Design the end piece that keeps a motor's winding off its steel core; the same piece serves both ends, 200,000 a year. The core has a 30 mm yoke and 18 teeth, 3.2 mm wide, with shoes 6.6 mm wide from radius 25.4 to 26.5 mm. It has 2.2 mm holes at radius 10.8 mm, at 80°, 160° and 300° from tooth 0, and 3.2 mm holes at radius 11.6 mm under the other 15 teeth. Film 0.125 mm thick lines the slots and must not slip out endways. Coils of 0.44 mm wire lie between radius 15.4 and 25.2 mm, and magnets pass at 26.9 mm. A fixed 19 mm tube comes through the middle. At one end, 0.8 mm terminal pins stand at radius 14.2 mm on the teeth at 60°, 160°, 180° and 200°. From the core's face there is 4.4 mm of room at that end, but only 2.8 mm under three 4 mm screw heads at radius 16.5 mm, at 0°, 120° and 240°; at the other end there is 3.3 mm. The winding may reach 85 °C.

Wire is pulled tight over this piece and pins are soldered in it, so it is moulded in PA6-GF30, which stays stiff when warm. A 0.9 mm plate follows the core's outline but overhangs the steel by 0.15 mm into each slot, which shuts the film in.

Lips at the shoes keep wire out of the air gap. Cheeks at the inner end of the coils and a collar round the 19.2 mm bore form a channel for the wires between coils. Everything stops at 2.6 mm, inside the room at both ends, though only 0.2 mm from the screw heads.

Four 2.4 mm posts have holes 0.04 mm under the pins' size and 2 mm deep, so the pins press in. Three 2.1 mm pegs, 2 mm long and chamfered, enter the core; their uneven spacing allows only one position. In any other, at least one peg faces a 3.2 mm hole and fouls its edge by 0.25 mm, so a piece that stands off the core must be turned, not forced.

CAD program (build123d, mm):

```python
"""Insulator."""

import math
from build123d import *

DRAFT = 1  # degrees, on the walls and posts above the plate
LEAD_IN = 0.3
TUBE_D = 19
SLOTS = 18
STATOR_D, YOKE_D = 53, 30
TOOTH_W, SHOE_W, SHOE_R = 3.2, 6.6, 25.4
SHEET = 0.5
TOOTH_PITCH = 360 / SLOTS
PEG_R = 10.8
PEG_D = 2.1
PEG_H = 2
PEG_TEETH = (4, 8, 15)  # unevenly spaced, so an insulator goes on one way only
INSULATOR_T, INSULATOR_H = 0.9, 2.6
INSULATOR_BORE = TUBE_D + 0.2
LINER = 0.15
COIL_IN = 15.4
TERMINAL_TEETH, STAR_TOOTH = (8, 9, 10), 3
TERMINAL_R = 14.2
TERMINAL_D = 0.8
TERMINAL_GRIP = 2
TERMINAL_POST, TERMINAL_PRESS = 2.4, 0.04


def polar(radius, angle):
    return radius * math.cos(math.radians(angle)), radius * math.sin(math.radians(angle))


def stator_star(overhang):
    """Yoke, teeth and pole shoes, grown into the slots by an overhang."""
    with BuildSketch() as star:
        Circle(YOKE_D / 2 + overhang)
        with PolarLocations(0, SLOTS):
            Rectangle(SHOE_R, TOOTH_W + 2 * overhang, align=(Align.MIN, Align.CENTER))
        with PolarLocations(SHOE_R - overhang, SLOTS):
            Rectangle(STATOR_D / 2 - SHOE_R + overhang, SHOE_W, align=(Align.MIN, Align.CENTER))
        Circle(STATOR_D / 2, mode=Mode.INTERSECT)
        fillet([corner for corner in star.vertices() if math.hypot(corner.X, corner.Y) < STATOR_D / 2 - 0.1], SHEET / 2 - overhang / 2)
    return star.sketch


def on_teeth(radius, teeth):
    return [polar(radius, tooth * TOOTH_PITCH) for tooth in teeth]


def terminal_places():
    """The three phases, then the star point."""
    return on_teeth(TERMINAL_R, (*TERMINAL_TEETH, STAR_TOOTH))


posts, wall = (*TERMINAL_TEETH, STAR_TOOTH), INSULATOR_T + 0.05
with BuildPart() as insulator:
    extrude(stator_star(LINER), amount=INSULATOR_T)
    Hole(INSULATOR_BORE / 2)
    with BuildSketch(Plane.XY.offset(INSULATOR_T)):
        Circle(INSULATOR_BORE / 2 + wall)  # the wires between coil groups are laid round this collar
        Circle(INSULATOR_BORE / 2, mode=Mode.SUBTRACT)
        with PolarLocations(SHOE_R - LINER, SLOTS):  # lips keep the wire out of the air gap
            Rectangle(wall, SHOE_W - 1, align=(Align.MIN, Align.CENTER))
        with Locations(*[Rot(0, 0, tooth * TOOTH_PITCH) * Pos(COIL_IN, 0) for tooth in range(SLOTS) if tooth not in posts]):  # cheeks; the wires pass between them
            Rectangle(wall, TOOTH_W, align=(Align.MAX, Align.CENTER))
        with Locations(*terminal_places()):
            Circle(TERMINAL_POST / 2)
    extrude(amount=INSULATOR_H - INSULATOR_T, taper=DRAFT)
    with Locations((0, 0, INSULATOR_H)), Locations(*terminal_places()):
        CounterSinkHole((TERMINAL_D - TERMINAL_PRESS) / 2, TERMINAL_D / 2 + 0.15, TERMINAL_GRIP, 60)
    with BuildSketch():
        with Locations(*on_teeth(PEG_R, PEG_TEETH)):
            Circle(PEG_D / 2)
    extrude(amount=-PEG_H)
    chamfer(insulator.edges().group_by(Axis.Z)[0], LEAD_IN)

result = insulator.part
```
